- Top member of a drone's centre frame; it ties four arms and two legs together, 51 mm above a similar lower member.
- Datum: centre of the craft, nose to −y.
- Arms: clamps 26 mm wide lie beneath on the diagonals, from radius 60 to 130. M4 bolts pass at radius 74 and 118.
- Legs: four M4 bolts each, at x = ±77.8 and ±91.8, y = −26 and −14.
- A circuit board, a regular octagon 100 mm across flats, sits centrally below. It must go in and out from above with this part in place.
- Deck pillars: M3 at (±92, 64). Current sensor beneath: M3 at (±15, −97).
- A 2.5 mm supply lead rises near (−24, 72).
- Loads: up to 940 N at an arm's bolts, and 400 N sideways from a leg.
- Damp air, constant vibration; every gram counts. 30 a year.

The leg's push lies in the plane of this part and the arm bolts tie it to the lower member, so flat sheet does the job. I use 2 mm 7075-T6, laser-cut, deburred and anodised against the damp. A leg's 400 N over four bolts is 100 N on a 4 x 2 mm bearing area, or 12.5 MPa.

The outline is a 208 mm square with its corners cut off, which leaves 13.5 mm of metal beyond the outer arm bolts' centres. The middle is an octagon 104 mm across flats: the board drops through with 2 mm all round, and its plugs stay within reach. The opening ends at radius 52 on the diagonals, so the clamps from radius 60 are fully backed.

Two trapezoid windows, in front of and behind the octagon, save weight, and the supply lead rises through the rear one. A 9 mm web remains between window and octagon. Holes are 4.5 mm for M4 and 3.4 mm for M3, all cut in the same pass.

CAD program (FreeCAD, mm):

```python
"""Upper plate."""

import math
import FreeCAD as App
import Part
from FreeCAD import Vector

ARM_Z = 300
ARM_ANGLES = {"front left": 225, "front right": 315, "rear right": 45, "rear left": 135}  # left is -x
ARM_H = 45
ARM_BOLTS = (74, 118)
PLATE_T = 2
SADDLE_FLOOR = 3
UPPER_Z = ARM_Z + ARM_H / 2 + SADDLE_FLOOR
UPPER_EDGE = [(82, -104), (104, -82), (104, 82), (82, 104)]
PLATE_WINDOW = [(31, 61), (42, 82)]
M3_CLEAR = 3.4
M4_CLEAR = 4.5
BOARD_R = 50
FRONT_PILLAR = (92, 64)
SENSOR_SCREW = (15, -97)
SKID_X, LEG_Y, LEG_ANGLE = 184, -20, 18
TIP_D = 28
LEG_SCREWS = [(-5, -6), (-5, 6), (9, -6), (9, 6)]
LEG_LEAN = math.tan(math.radians(LEG_ANGLE))
NECK_TOP_X = SKID_X - (UPPER_Z - TIP_D / 2) * LEG_LEAN


def both_sides(points):
    """Points on the +x side, then their mirror images: a closed outline."""
    return [*points, *[(-x, *rest) for x, *rest in reversed(points)]]


def pair(x, y=0):
    return [(-x, y), (x, y)]


def bolt_circle(diameter, start=45):
    return [(diameter / 2 * math.cos(math.radians(a)), diameter / 2 * math.sin(math.radians(a))) for a in range(start, start + 360, 90)]


def inset(points, by):
    """The corners of a convex outline, moved in by a margin."""
    corners, moved = [Vector(x, y, 0) for x, y in points], []
    for before, at, after in zip(corners[-1:] + corners, corners, corners[1:] + corners[:1]):
        a, b = (before - at).normalize(), (after - at).normalize()
        corner = at + (a + b) * (by / a.cross(b).Length)
        moved.append((corner.x, corner.y))
    return moved


def octagon_side(r):
    half = r * math.tan(math.radians(22.5))
    return [(r, half), (half, r), (-half, r)]


ARM_HOLES = [p for r in ARM_BOLTS for p in bolt_circle(2 * r, ARM_ANGLES["front left"])]
LEG_HOLES = both_sides([(NECK_TOP_X + x, LEG_Y + y) for x, y in LEG_SCREWS])


def rounds(points, d, z0, z1):
    return [Part.makeCylinder(d / 2, z1 - z0, Vector(x, y, z0)) for x, y in points]


def slab(points, radius, thickness):
    """A flat prism on z = 0 with its upright edges rounded."""
    corners = [Vector(x, y, 0) for x, y in points]
    prism = Part.Face(Part.makePolygon(corners + corners[:1])).extrude(Vector(0, 0, thickness))
    upright = [e for e in prism.Edges if e.BoundBox.ZLength > thickness / 2]
    return prism.makeFillet(radius, upright)


def centre_plate(edge):
    plate = slab(both_sides(edge), 5, PLATE_T)
    for side in (1, -1):
        plate = plate.cut(slab(both_sides([(x, side * y) for x, y in PLATE_WINDOW]), 5, PLATE_T))
    return plate.cut(rounds(ARM_HOLES, M4_CLEAR, 0, PLATE_T))


BOARD_OUTLINE = [(i * x, i * y) for i in (1, -1) for x, y in [*octagon_side(BOARD_R), (-BOARD_R, octagon_side(BOARD_R)[0][1])]]

plate = centre_plate(UPPER_EDGE)
plate = plate.cut(slab(inset(BOARD_OUTLINE, -2), 5, PLATE_T))  # the board's plugs are reached through here
plate = plate.cut(rounds(pair(*FRONT_PILLAR) + pair(*SENSOR_SCREW), M3_CLEAR, 0, PLATE_T))
plate = plate.cut(rounds(LEG_HOLES, M4_CLEAR, 0, PLATE_T))

result = plate
Part.show(result)
```
